- Closes one side of a moving robot carriage, to keep paint and hands away from the grease lines and lubricator behind it.
- Datum: the outer faces of three brackets, in one vertical plane; y from the middle bracket, z from the floor.
- Brackets: 150 mm wide, at y = -355, 0 and 355. Each has M6 threads at z = 400, 290 and 212.
- Above: a deck 880 mm long, underside at z = 451.
- Behind: the grease lines, which loop down to z = 187 between the brackets.
- A hose ledge goes on outside, under the three top screws.
- A cable duct, 70 mm wide and 21 mm high, ends 6 mm outside this plane, centred on y = -125, z = 388.5. Its leads must pass through.
- Speed 1.4 m/s, paint mist, regular wiping. 60 a year.

A flat sheet on three brackets is enough, since nothing heavy rests on it. I use DC01, 2 mm thick, laser-cut and powder-coated in white, so paint shows and wipes off.

It stands from z = 180 to 450, just under the deck, and covers all nine threads. For the threads alone it could end at z = 200, but that would leave the lowest 13 mm of the grease lines' loops open to paint and hands. So its lower edge lies 7 mm below the loops. Three screws on each bracket hold the sheet at top, middle and bottom, so it does not rattle at speed. The holes are 6.6 mm.

The length is about 870 mm, 4 to 5 mm short of the deck at each end, so the deck's edge meets an obstacle first. One end is folded inward by 26 mm and stands 4 mm clear of the last bracket.

The leads pass through a 76 x 29 mm window, at least 3 mm larger than the duct all round. Edges are broken by 0.3 mm for the hands that wipe it.

CAD program (FreeCAD, mm):

```python
"""Guard."""

import math
import FreeCAD as App
import Part
from FreeCAD import Vector

CLEAR = {4: 4.5, 5: 5.5, 6: 6.6, 8: 9, 10: 11, 12: 13.5}  # clearance holes, ISO 273 medium
SHEET_BREAK = 0.3
CARRIAGE_Y = 730
DECK_L = 880
DECK_T = 25
DECK_TOP = 475
DECK_R = 15
DECK_Z = DECK_TOP - DECK_T
BRACKET_PITCH = 355
BRACKET_Y = [CARRIAGE_Y + k * BRACKET_PITCH for k in (-1, 0, 1)]
GUARD_T, GUARD_BOTTOM, GUARD_RETURN, GUARD_SCREW_Z = 2, 180, 26, (400, 290, 212)  # the lower edge lies 7 below the grease lines' loops
ARM_TOP = 399
DUCT_H = 21
DUCT_Y = 605
DUCT_Z = ARM_TOP - DUCT_H
DUCT_WINDOW = (76, 29, 3)
_m = GUARD_T / 2
GUARD_LINE = [(-_m, -DECK_L / 2 + DECK_R / 3), (-_m, DECK_L / 2 - DECK_R / 3), (GUARD_RETURN, DECK_L / 2 - DECK_R / 3)]
X = Vector(1, 0, 0)


def folded(line, t):
    """The section of a sheet of thickness t that is folded along a middle line."""
    (x, start), (_, end), (tip, _) = line
    # one square bend to the right, with radius t inside and 2 * t outside
    centre = Vector(x + 1.5 * t, end - 1.5 * t, 0)
    middle = Vector(-math.sqrt(0.5), math.sqrt(0.5), 0)
    a = Vector(x + t / 2, start, 0)
    b = Vector(x - t / 2, start, 0)
    c = centre + Vector(-2 * t, 0, 0)
    d = centre + Vector(0, 2 * t, 0)
    e = Vector(tip, end + t / 2, 0)
    f = Vector(tip, end - t / 2, 0)
    g = centre + Vector(0, t, 0)
    h = centre + Vector(-t, 0, 0)
    outline = [
        Part.LineSegment(a, b),
        Part.LineSegment(b, c),
        Part.Arc(c, centre + middle * (2 * t), d),
        Part.LineSegment(d, e),
        Part.LineSegment(e, f),
        Part.LineSegment(f, g),
        Part.Arc(g, centre + middle * t, h),
        Part.LineSegment(h, a),
    ]
    return Part.Face(Part.Wire([curve.toShape() for curve in outline]))


def cut_edges(sheet, t):
    """The edges of a sheet's outline and openings, on both of its faces."""
    rims = [face for face in sheet.Faces
            if isinstance(face.Surface, Part.Plane) and face.Area < t * face.OuterWire.Length / 2]
    return [edge for face in rims for edge in face.Edges if not math.isclose(edge.Length, t, abs_tol=0.01)]


def duct_window():
    """The opening in guard and ledge that the cable duct ends in"""
    width, height, radius = DUCT_WINDOW
    corner = Vector(-GUARD_T, DUCT_Y - CARRIAGE_Y - width / 2, DUCT_Z + DUCT_H / 2 - height / 2)
    window = Part.makeBox(GUARD_T, width, height, corner)
    return window.makeFillet(radius, [e for e in window.Edges if math.isclose(e.Length, GUARD_T, abs_tol=0.01)])


section = folded(GUARD_LINE, GUARD_T)
section.translate(Vector(0, 0, GUARD_BOTTOM))
guard = section.extrude(Vector(0, 0, DECK_Z - GUARD_BOTTOM))
holes = [Part.makeCylinder(CLEAR[6] / 2, GUARD_T, Vector(-GUARD_T, y - CARRIAGE_Y, z), X)
         for y in BRACKET_Y for z in GUARD_SCREW_Z]
guard = guard.cut(holes + [duct_window()])
guard = guard.Solids[0]
guard = guard.makeChamfer(SHEET_BREAK, cut_edges(guard, GUARD_T))

result = guard
Part.show(result)
```
